In a gas pressure regulator this piece closes the seat from below and opens 0.8 mm when the diaphragm pushes it, in clean dry gas at up to 17.2 bar. Taking the seat's lower face as zero, the PFA seat has an 8 mm bore that widens to 9 mm at that face in a 140° cone, a plastic guide with a bore of just under 4 mm stands from 9.5 to 16.5 mm above, and the thin metal diaphragm lies at 18.5 mm. Below is a 15 mm chamber with a spring of 9.6 mm outside and 7.2 mm inside, 25 mm free length and 5.1 N/mm, standing on a floor at −21 mm; the yearly need is 1,000.

One turned piece of 316L, electropolished, does the sealing, guiding and pushing, so there is no joint in the gas.

The 140° cone matches the seat and touches it between 8 and 9 mm diameter, 13.4 mm² in plan. Spring and supply press with about 130 N, or 10 MPa, which PFA bears while it slowly sets.

The head is 10.6 mm across. That covers the seat and leaves 88 mm² round it in the chamber, well above the 19 mm² opening at full lift. Its underside at −2.5 mm compresses the spring to 18.5 mm, for 33 N. A 6.8 mm spigot, 6 mm long, keeps the spring centred.

The pin is 3.85 mm, to slide in the guide, and ends at 18.5 mm, just touching the diaphragm. Its end is rounded by 0.8 mm so that no edge cuts the foil, and its root has a 1 mm radius.

The part in FreeCAD (millimetres):

```python
"""Poppet. Its 140 degree cone meets the seat at z = 0; the pin reaches the diaphragm."""

import FreeCAD as App
import Part
from FreeCAD import Vector
from math import radians, sin, tan

LEDGE_Z = 44
SEAT_BORE = 8
SEAT_Z = 26
SEAT_LAND = 0.5
POPPET_D = 10.6
POPPET_HEAD = 2.5
PIN_D = 4
CONE_RISE = tan(radians(20))
DIAPHRAGM_RISE = 0.5


def half_section(*corners):
    """Face to revolve, through (diameter, z). A third number rounds that corner, or chamfers it if negative."""
    points = [Vector(d / 2, 0, z) for d, z, *_ in corners]
    edges = []
    last = points[0]
    for i in range(1, len(points)):
        corner = points[i]
        if len(corners[i]) < 3:
            edges.append(Part.LineSegment(last, corner).toShape())
            last = corner
            continue
        size = corners[i][2]
        back = (points[i - 1] - corner).normalize()
        ahead = (points[(i + 1) % len(points)] - corner).normalize()
        half_angle = back.getAngle(ahead) / 2
        setback = size / tan(half_angle) if size > 0 else -size
        start, end = corner + back * setback, corner + ahead * setback
        edges.append(Part.LineSegment(last, start).toShape())
        if size > 0:
            middle = corner + (back + ahead).normalize() * (size / sin(half_angle) - size)
            edges.append(Part.Arc(start, middle, end).toShape())
        else:
            edges.append(Part.LineSegment(start, end).toShape())
        last = end
    edges.append(Part.LineSegment(last, points[0]).toShape())
    return Part.Face(Part.Wire(edges))


pin, top, spigot, cone = PIN_D - 0.15, LEDGE_Z + DIAPHRAGM_RISE - SEAT_Z, 6.8, SEAT_BORE + 2 * SEAT_LAND
poppet = half_section(
    (0, top), (pin, top, 0.8), (pin, (cone - pin) / 2 * CONE_RISE, 1), (POPPET_D, (cone - POPPET_D) / 2 * CONE_RISE),
    (POPPET_D, -POPPET_HEAD), (spigot, -POPPET_HEAD), (spigot, -8.5, -0.6), (0, -8.5)
).revolve(Vector(0, 0, 0), Vector(0, 0, 1), 360)

result = poppet
Part.show(result)
```
